This is the top plate of a palletizing robot's floor frame. It ties the frame's tubes together and carries the robot's column and control cabinet.

Positions are from the column's axis, x to the rear.
- S235 tubes below, 150 wide: one across the front, x −738 to −588 and y ±1,300; two running back to x 700, outer edges at y ±420; cross tubes centred at x ±130 and 620.
- Column foot: eight M10 screws at 140 spacing round a 280 square, entering from above and reaching 10 mm below its underside. It passes on 1,900 N m in an emergency stop.
- Cabinet: six M6 screws at x −205, 160, 635 and y ±190.
- Add-on pallet guides: M8 at (−706, ±430), (−706, ±462), (−665, ±600).
- Cable grommet for a 20 mm hole at (−222, 0); M4 earth screw at (260, −100).
- People walk round it and touch its edges. 200 a year.

The plate has to cover a T of tubes and hold screws whose undersides can't be reached, since six of the eight column screws stand over closed tubes. So every screw hole is tapped in the plate, and no nuts are needed.

It is one piece of 15 mm S235, laser-cut to the T and then tapped in a jig. The column's moment pulls about 1,900 / (3 × 0.28) = 2.3 kN on each of three M10 screws. They engage 10 mm, one diameter, and the plate is thick enough that they end inside it.

S235 welds straight to the tubes. The outline has 4 mm corners, and both rims are chamfered 0.5 because hands and shoes meet them. The M8 mouths are countersunk lightly, as they may stay open. The earth thread is blind, 7 deep. At about 173 kg the deck is a large share of the frame's mass, and it sits low, where it steadies the robot.

The part in CadQuery (millimetres):

```python
"""Deck."""

import math
import cadquery as cq

DECK_T = 15
DECK_FRONT, DECK_BACK, DECK_HALF = -738, 700, 420
STATION_HALF = 1300
BEAM_W = 150
GUIDE_HOLES = [(-706, 430), (-706, 462), (-665, 600)]  # for pallet guides
GROMMET_X = -222  # in the deck, for the sensors' cables
GROMMETS = {"Deck grommet": (20, 10, DECK_T)}  # hole, bore and wall
SOLE_BOLTS = [(x, y) for x in (-140, 0, 140) for y in (-140, 0, 140) if x or y]
CAB_SCREWS = [(x, y) for x in (-205, 160, 635) for y in (-190, 190)]
DECK_EARTH = (260, -100)
EDGE_BREAK = 0.5  # chamfer on machined edges that a hand meets
PITCH = {2.5: 0.45, 3: 0.5, 4: 0.7, 5: 0.8, 6: 1, 8: 1.25, 10: 1.5, 12: 1.75, 16: 2, 20: 1.5, 22: 1.5, 32: 1.5}  # fine from M20


def tap_drill(d):
    return round(d - PITCH[d], 2 if d < 3 else 1)


def pilot_depth(d, depth):
    return depth + math.ceil(2.5 * PITCH[d])


RAIL_X0 = DECK_FRONT + BEAM_W


def make_deck():
    half = [(DECK_BACK, DECK_HALF), (RAIL_X0, DECK_HALF), (RAIL_X0, STATION_HALF), (DECK_FRONT, STATION_HALF)]
    guides = [(x, side * y) for x, y in GUIDE_HOLES for side in (-1, 1)]
    return (
        cq.Workplane("XY")
        .polyline(half + [(x, -y) for x, y in half[::-1]])
        .close()
        .extrude(DECK_T)
        .edges("|Z")
        .fillet(4)
        .faces("|Z")
        .edges()
        .chamfer(EDGE_BREAK)
        .faces(">Z")
        .workplane(origin=(0, 0, DECK_T))
        .pushPoints([(GROMMET_X, 0)])
        .hole(GROMMETS["Deck grommet"][0])
        .pushPoints(SOLE_BOLTS)
        .hole(10)
        .pushPoints(CAB_SCREWS)
        .hole(6)
        .pushPoints(guides)
        .cskHole(8, 8 + 2 * EDGE_BREAK, 90)
        .pushPoints([DECK_EARTH])
        .hole(4, 7)
        .pushPoints([DECK_EARTH])
        .hole(tap_drill(4), pilot_depth(4, 7))
    )


result = make_deck()
```
